Under a scrubbing robot, the drying squeegee trails behind an upright pivot and swings 30 degrees to each side. Design that pivot. It hangs from a 10 mm steel base plate with a 16.3 mm hole. Measured down from the plate's underside, the swinging block's two polymer bushes, of 20 mm bore, have their outer faces at 14 mm and 84.5 mm. The block must come off downward for service. If the squeegee snags, the drives pull with up to 600 N at floor level, 164 mm below the plate. Dirty water and detergent wet the pivot all day, and nobody will grease it. We build 2,000 robots a year.

A bare journal running in polymer must not rust, so the post is turned in 304 stainless. Paint would wear off against the bushes and clog the thread, so the journal, the collar's lower face and the thread are masked when the rest is coated.

The journal is 19.95 mm in diameter, for a running fit in the 20 mm bushes. At its shoulder the snag gives 600 × 150 / 780 = 115 MPa. The 30 mm collar holds the upper bush 14 mm off the plate and gives it a face to run on. Above it a 16 mm spigot centres the post in the plate for welding. The spigot alone would see 600 × 164 / 402 = 245 MPa and yield, so the weld has to run round the collar too.

The post ends 85 mm below the plate, 0.5 mm past the lower bush, so a washer under it holds the block without clamping it. An M8 thread, 18 mm deep, takes the washer's screw.

The part in build123d (millimetres):

```python
"""Pivot post, upright as fitted: z = 0 is the floor, and the plate's underside is at z = 164."""

from build123d import *

UP = (0, 0, 1)
DOWN = (0, 0, -1)
HANGING = (Align.CENTER, Align.CENTER, Align.MAX)
BASE_Z = 174
BASE = 10
UNDERSIDE = BASE_Z - BASE
BLOCK_Z = (81, 148.5)
BUSH_RIM = 1.5
PIVOT_D, PIVOT_ENDS = 19.95, (BLOCK_Z[0] - 2, BLOCK_Z[1] + BUSH_RIM)


def at(point, way=UP, x=None):
    """A place whose z points along way."""
    return Location(Plane(origin=point, x_dir=x, z_dir=way))


def holes(places, d, depth):
    """Holes that run from each place against its z."""
    with Locations(*places):
        Cylinder(d / 2, depth, align=HANGING, mode=Mode.SUBTRACT)


def outline(points, radii=0):
    """A polygon with rounded corners: one radius for all, or one for each corner."""
    with BuildSketch() as sketch:
        with BuildLine():
            Polyline(*points, close=True)
        make_face()
        for point, radius in zip(points, radii if isinstance(radii, list) else [radii] * len(points)):
            if radius:
                fillet(sketch.vertices().sort_by_distance((*point, 0))[0], radius)
    face = sketch.face()
    return face if face.normal_at().Z > 0 else -face


def turned(points):
    """A section of (diameter, z), revolved about z."""
    with BuildPart() as part:
        with BuildSketch(Plane.XZ):
            add(outline([(d / 2, z) for d, z in points]))
        revolve(axis=Axis.Z)
    return part.part


def end_threads(places):
    """M8, 18 deep."""
    holes(places, 8, 18)
    holes(places, 6.8, 22)


def pivot_section():
    low, shoulder = PIVOT_ENDS
    return [(18, low), (PIVOT_D, low + 1), (PIVOT_D, shoulder), (30, shoulder), (30, UNDERSIDE), (16, UNDERSIDE), (16, BASE_Z - 4), (14, BASE_Z - 3)]


section = pivot_section()
with BuildPart() as pivot:
    add(turned([(0, section[0][1]), *section, (0, section[-1][1])]))
    end_threads([at((0, 0, PIVOT_ENDS[0]), DOWN)])

result = pivot.part
```
